A servo in an aeroplane's body moves the elevator at the far end of a tubular boom. This part connects them.

- The two link pins are 448 mm apart at neutral, on a straight line.
- Each end screws into an M2 clevis, whose thread runs from 6.5 to 13 mm from its pin. One end also carries a 1.6 mm thick lock nut.
- The length must be adjustable by a turn or two.
- Between the ends it runs through open slots 2.6 mm wide, at most 110 mm apart.
- Force: 35 N, push and pull, when the servo stalls.
- The boom is aluminium; between 20 and -10 °C this part's length must follow it within 0.1 mm.
- 60 pieces a year.

Pushing decides the diameter. Over 110 mm, 1.8 mm steel wire buckles at about 80 N, while 1.5 mm would stand only 39 N, too near the 35 N load. In tension the stress is only about 20 MPa, in the thread's core.

I take stainless spring steel 301, which comes hard and stays straight. Steel and aluminium differ by about 0.000006 per kelvin. Over 432 mm and 30 K that is 0.08 mm, within the limit.

The rod is 432 mm long, so each end stands 8 mm from its pin and has 5 mm of thread in the clevis. M2 threads 8 mm long are rolled on both ends. Rolling raises the crests from 1.8 to 2 mm and cuts away no metal. The 3 mm of thread outside each clevis takes the lock nut and leaves room for adjustment. Between the threads the wire is plain, and slides through the slots with 0.4 mm on each side.

The model, in CadQuery:

```python
"""Elevator rod."""

import cadquery as cq

LINK_ROD_AT = 8
ROD_D, ROD_THREAD = 1.8, (2, 8)
TAIL_Z = 6.5
ELEVATOR_X = 849
ELEVATOR_ARM = 10.9
ELEVATOR_DROP = 2.4
ELEVATOR_ROD_Y = -0.5
ELEVATOR_SERVO_X = 401
ELEVATOR_ROD_Z = TAIL_Z - ELEVATOR_DROP + ELEVATOR_ARM


def boss(d, a, b):
    """A round along X from x = a to x = b."""
    return (
        cq.Workplane("YZ", origin=(a, ELEVATOR_ROD_Y, ELEVATOR_ROD_Z))
        .circle(d / 2)
        .extrude(b - a)
    )


ELEVATOR_ROD = (ELEVATOR_SERVO_X + LINK_ROD_AT, ELEVATOR_X - LINK_ROD_AT)
start, end = ELEVATOR_ROD

rod = (
    boss(ROD_D, start, end)
    .union(boss(ROD_THREAD[0], start, start + ROD_THREAD[1]))
    .union(boss(ROD_THREAD[0], end - ROD_THREAD[1], end))
)

result = rod
```
